Datum: glass z = 0, body centre x = y = 0, mm. "Twin" means the same point turned 180° about z.

- Closes a vacuum chamber, up to 6,500 Pa, and carries fan, battery and main board.
- PC-ABS base: wall tops z 43.5, under a 1.5 foam gasket squeezed to 1. Screw posts, z 44.5, at (-42.5, 24), (-42.5, 47), (-28, 103.5), (30, 103.5), (49.6, 60) and twins. Ø3 dowels at (0, ±108).
- Shaft bearings, 16 outside, at (0, ±75), z 38.2 to 43.2. Each pushes up with 37 N and must line up with one in the base.
- Motors, Ø27.7, axis x 30.9, z 36.5, y 1 to 48, and twin. On the same axis, in slots of the base that are open at the top, sit the motor's plate, y 48 to 49, top z 43.5, and the worm's bearing, 9 outside, y 90 to 94. The cover holds both down.
- Gear pockets in the base: radius 28.3 round each shaft.
- Two posts of the shell, Ø3, at (±13, 43.5), end at z 46.8, 0.3 above the cover. They pass on a hand's push on the deck, up to 100 N.
- Fan mount: z 51, screws on radius 41.5 at 100, 165, 280, 345°; throat radius 17.2.
- Battery 62 x 41 at (-3, 71.5).
- Board z 51.2, holes (±35, -57), (±26, -95).
- Sensor tube, bore 2.3, at (19, -39).
- 60,000 yearly.

Two things decide this cover: it must stay tight, and its bearing seats must stay in line with the base. It is moulded in PC-ABS because the base is, so heat and damp move both alike. The seats are bored to 16.01 mm, which lets the outer rings slide in, and the dowel holes are reamed in the same set-up.

The plate is 2 mm thick. Round each seat, eight ribs run out to a stiffening ring and carry the 37 N. That ring is loose in the base, so only the dowels locate the cover.

The motors rise above the plate, so it is cut away over them. Rails 4 mm high keep the gasket squeezed between screws that stand far apart. Posts carry the fan and the board, a low wall frames the battery, and a hollow barb takes the sensor's tube. The shell's two posts land about 4 mm or less from the chamber's walls, so a hand's push goes through the gasket into the base.

The model, in build123d:

```python
"""Plenum cover."""

from functools import cache
from math import cos, radians, sin, tan
from build123d import *

WALL = 2.0
DRAFT = 0.7
DISC_Y = 75  # each disc's axis from the middle
SIDES = (Rot(0, 0, 0), Rot(0, 0, 180))
PLENUM_WALL, PLENUM_Z = 1.8, 43.5
COVER_Z = PLENUM_Z + 1  # over the squeezed gasket
COVER_TOP = COVER_Z + WALL
POCKET_R, DUCT_R, THROAT_R = 28.3, 40, 17.2
CHANNEL_X, BAY_X, BAY_Y, PLENUM_Y = -36, 14.7, 6.5, 97
WORM_ROOM_X = (19, 43)
PILOT, CLEAR, BOSS_D = 2.1, 2.9, 5.6  # for 2.6 mm thread-forming screws
COVER_BOSSES = ((-42.5, 24, 0), (-42.5, 47, 0), (-28, 103.5, -90), (30, 103.5, -90), (49.6, 60, 180))  # at the +y end, with the angle at which each lug points to the base's wall
COVER_SCREWS = [(x, y) for x, y, _ in COVER_BOSSES]
DOWEL_Y = 108
DOWEL_LOOSE = 3.02
BARB_AT, BARB_TOP = (19, -39), 50.5
WORM_X, WORM_Z = 30.9, 36.5
MOTOR_Y = 48
PLATE_T = 1
WORM_JOURNAL = 42
SMALL_BEARING = (4, 9, 4, 5.6)  # 684-ZZ: bore, outside, width, inner ring
BIG_BEARING = (8, 16, 5, 10.6)  # 688-2RS: bore, outside, width, inner ring
UPPER_BEARING_Z = 38.2
SEAT_D = 16.01
MOUNT_Z = 51
FAN_SCREW_R = 41.5
FAN_SCREW_ANGLES = (100, 165, 280, 345)
FAN_SCREWS = [(FAN_SCREW_R * cos(radians(a)), FAN_SCREW_R * sin(radians(a))) for a in FAN_SCREW_ANGLES]
BATTERY_AT = (-3, 71.5)
BATTERY_SIZE = (62, 41, 11)
RAIL_Y = 45.4
MAIN_Y = -74
MAIN_Z = 51.2
MAIN_HOLES = ((-35, 17), (35, 17), (-26, -21), (26, -21))


def drafted(plan, z0, z1, angle=DRAFT):
    """The plan at z0, drawn to z1 and narrowing on the way; a negative angle widens it."""
    way, solids = Vector(0, 0, 1 if z1 > z0 else -1), []
    for face in plan.faces():
        solid = Solid.extrude(Pos(0, 0, z0) * face, way * abs(z1 - z0))
        sides = [f for f in solid.faces() if abs(f.normal_at().Z) < 0.5]
        solids.append(solid.draft(sides, Plane((0, 0, z0), z_dir=way), angle) if angle else solid)
    return Part(solids)


def section(*points):
    """A face in the XZ plane through (x, z) corners."""
    return Face(Wire.make_polygon([(x, 0, z) for x, z in points]))


def turned(*points):
    """A body of revolution about z through (radius, z) corners."""
    return Solid.revolve(section(*points), 360, Axis.Z)


def post(d, z0, z1, angle=DRAFT):
    """A round post of diameter d at z0 that widens toward z1."""
    return turned((0, z0), (d / 2, z0), (d / 2 + abs(z1 - z0) * tan(radians(angle)), z1), (0, z1))


def pilot_hole(z0, z1):
    """The hole for a thread-forming screw, with its lead-in at z0."""
    way, r = (1 if z1 > z0 else -1), PILOT / 2
    return turned((0, z0), (r + 0.35, z0), (r + 0.03, z0 + 0.4 * way), (r + 0.03 - abs(z1 - z0) * tan(radians(0.55)), z1), (0, z1))


def rect(x0, x1, y0, y1, radius=0):
    face = Face(Wire.make_polygon([(x0, y0), (x1, y0), (x1, y1), (x0, y1)]))
    return face.fillet_2d(radius, face.vertices()) if radius else face


def grown(plan, amount):
    with BuildSketch(Plane.XY) as bigger:
        add(plan)
        offset(amount=amount)
    return bigger.sketch


def both_sides(points):
    return [(way * x, way * y) for way in (1, -1) for x, y in points]


@cache
def plenum_plan():
    """The outside of the walls round plenum and gear rooms."""
    with BuildSketch(Plane.XY) as half:
        with Locations((0, DISC_Y)):
            Circle(DUCT_R + PLENUM_WALL)
        add(rect(CHANNEL_X - PLENUM_WALL, BAY_X + PLENUM_WALL, BAY_Y - PLENUM_WALL, DISC_Y))
        add(rect(-50, BAY_X + PLENUM_WALL, -50, PLENUM_Y + PLENUM_WALL), mode=Mode.INTERSECT)
        add(rect(0, WORM_ROOM_X[1] + PLENUM_WALL, MOTOR_Y + PLATE_T + 0.3, PLENUM_Y + PLENUM_WALL))
        with Locations((0, DISC_Y)):
            Circle(POCKET_R + PLENUM_WALL)
    with BuildSketch(Plane.XY) as plan:
        add([side * half.sketch for side in SIDES])
        Rectangle(2 * (BAY_X + PLENUM_WALL), 2 * THROAT_R)
    return plan.sketch


@cache
def cover_plan():
    with BuildSketch(Plane.XY) as plan:
        add(grown(plenum_plan(), 1.4))
        Circle(THROAT_R + 3.2)
        with Locations(*FAN_SCREWS, (0, DOWEL_Y), (0, -DOWEL_Y)):
            Circle(3.6)
        for side in SIDES:
            with Locations(*[side * Location((x, y), way) for x, y, way in COVER_BOSSES]):
                add(rect(-3, 6, -3.5, 3.5, 2))
    return plan.sketch


_, outside, width, _ = BIG_BEARING
seat_top, seat_y = UPPER_BEARING_Z + width, MOTOR_Y + WORM_JOURNAL
length, breadth, _ = BATTERY_SIZE
board_posts = [(x, MAIN_Y + y) for x, y in MAIN_HOLES]
with BuildPart() as cover:
    add(drafted(cover_plan(), COVER_TOP, COVER_Z))
    for side in SIDES:
        add(side * Pos(0, 0, COVER_Z - 1) * Solid.extrude(rect(BAY_X + 4.6, 50, 3 - BAY_Y, MOTOR_Y + 0.2), (0, 0, 4)), mode=Mode.SUBTRACT)
        add(side * drafted(rect(WORM_X - 9, WORM_X + 9, MOTOR_Y + 0.3, MOTOR_Y + 2), COVER_Z, PLENUM_Z))  # holds the motor plate
        add(side * drafted(rect(WORM_X - 0.9, WORM_X + 0.9, seat_y + 0.3, seat_y + 3.7), COVER_Z, WORM_Z + SMALL_BEARING[1] / 2))
    with Locations((0, DISC_Y), (0, -DISC_Y)):
        r = SEAT_D / 2
        add(turned((6.8, COVER_Z), (6.8, seat_top), (r, seat_top), (r, UPPER_BEARING_Z + 0.4), (r + 0.4, UPPER_BEARING_Z), (r + 1.8, UPPER_BEARING_Z), (r + 1.9, COVER_Z)))
        r = POCKET_R - 0.4  # a stiffening ring, loose in the gear pocket: the dowels locate the cover
        add(turned((r - 1.4, COVER_Z), (r - 1.3, PLENUM_Z - 1.8), (r - 0.4, PLENUM_Z - 1.8), (r, PLENUM_Z - 1), (r, COVER_Z)))
        with PolarLocations(0, 8, 22.5):  # ribs: the suction bears on this bearing with 37 N
            add(drafted(rect(outside / 2 + 1, r - 0.7, -0.6, 0.6), COVER_Z, PLENUM_Z - 1.7))
    with BuildSketch(Plane.XY) as pocket:
        with Locations(BATTERY_AT):
            RectangleRounded(length + 3.2, breadth + 3.2, 2)
            RectangleRounded(length + 0.6, breadth + 0.6, 0.7, mode=Mode.SUBTRACT)
    add(drafted(pocket.sketch, COVER_TOP, COVER_TOP + 5))
    for side in SIDES:  # rails that keep the gasket squeezed between the screws
        add(side * drafted(rect(BAY_X + 0.6, BAY_X + 1.9, 15.5, RAIL_Y + 1), COVER_TOP, MOUNT_Z - 0.5))
        add(side * drafted(rect(CHANNEL_X - 2, BAY_X + 1.9, RAIL_Y + 0.1, RAIL_Y + 1.2), COVER_TOP, MOUNT_Z - 0.5))
    with Locations(*FAN_SCREWS):
        add(post(BOSS_D, MOUNT_Z, COVER_TOP))
    with Locations(*FAN_SCREWS[::2]):  # blind over the plenum
        add(post(4.4, COVER_Z - 1.6, COVER_Z))
    with Locations(*FAN_SCREWS):
        add(pilot_hole(MOUNT_Z, COVER_Z - 0.1), mode=Mode.SUBTRACT)
    with Locations(*board_posts):
        add(post(BOSS_D, MAIN_Z, COVER_TOP))
        add(pilot_hole(MAIN_Z, COVER_Z + 0.8), mode=Mode.SUBTRACT)
    with Locations(BARB_AT):
        add(turned((0, COVER_TOP), (1.4, COVER_TOP), (1.3, BARB_TOP), (0, BARB_TOP)))
        add(post(1, BARB_TOP, COVER_Z, 0), mode=Mode.SUBTRACT)
    with BuildSketch(Plane.XY.offset(COVER_Z)):
        Circle(THROAT_R)
        Rectangle(2 * BAY_X, 2 * THROAT_R + 2, mode=Mode.INTERSECT)
        with Locations(*both_sides(COVER_SCREWS)):
            Circle(CLEAR / 2)
        with GridLocations(0, 2 * DOWEL_Y, 1, 2):
            Circle(DOWEL_LOOSE / 2)
    extrude(amount=WALL, mode=Mode.SUBTRACT)

result = cover.part
```
